A control panel closes a window in the sloping rear of an outdoor vehicle's hull. This part seals the joint.

- Datum: the window's centre. The window is 170 x 44 mm with 5 mm corners; the panel is 200 x 72 mm with 5 mm corners.
- Six M4 screws pass through at (±92, ±29) and (0, ±29) mm. Round each is a steel ring, 7 mm across and 2 mm high, which sets the gap between hull and panel.
- The hull is welded and powder coated, so its face is not perfectly flat.
- Rain and spray: IP54. The panel comes off for service and must seal again.
- The panel is only 1.5 mm thick and must not bow between its screws.
- 200 a year, without special tooling.

A thin panel on a welded face calls for a soft seal; hard rubber would bow it between the screws. I choose closed-cell EPDM foam, which stands weather and does not soak up water through a cut edge.

The sheet is 3 mm thick. The steel rings stop it at 2 mm, a squeeze of one third, which follows small waves in the hull without crushing the foam for good.

The outline matches the panel and the opening matches the window, which leaves a band 14 to 15 mm wide. The six 7 mm holes fit round the rings and lie in the middle of the long bands, so about 3.5 mm of foam remains on either side. The part is one closed frame without joints, knife-cut from sheet, which needs no die.

The model, in FreeCAD:

```python
"""Panel gasket."""

import FreeCAD as App
import Part
from FreeCAD import Vector


def grid(dx, dy):
    """The four corners of a rectangle about the origin."""
    return [(i * dx / 2, j * dy / 2) for i in (-1, 1) for j in (-1, 1)]


def rounded_plate(length, width, radius, thickness):
    """A plate centred on the origin in x and y, with rounded corners."""
    plate = Part.makeBox(length, width, thickness, Vector(-length / 2, -width / 2, 0))
    corners = [e for e in plate.Edges if abs(e.CenterOfMass.z - thickness / 2) < 1e-6]
    return plate.makeFillet(radius, corners)


gasket_t = 3
limiter_d = {4: 7, 5: 8}  # rings in the foam that the screws clamp through
panel_l = 200
panel_w = 72
panel_r = 5
window_l, window_w = 170, 44
panel_screws = grid(184, 58) + [(0, -29), (0, 29)]

gasket = rounded_plate(panel_l, panel_w, panel_r, gasket_t)
gasket = gasket.cut(rounded_plate(window_l, window_w, panel_r, gasket_t))
for x, y in panel_screws:
    gasket = gasket.cut(Part.makeCylinder(limiter_d[4] / 2, gasket_t, Vector(x, y, 0)))

result = gasket
Part.show(result)
```
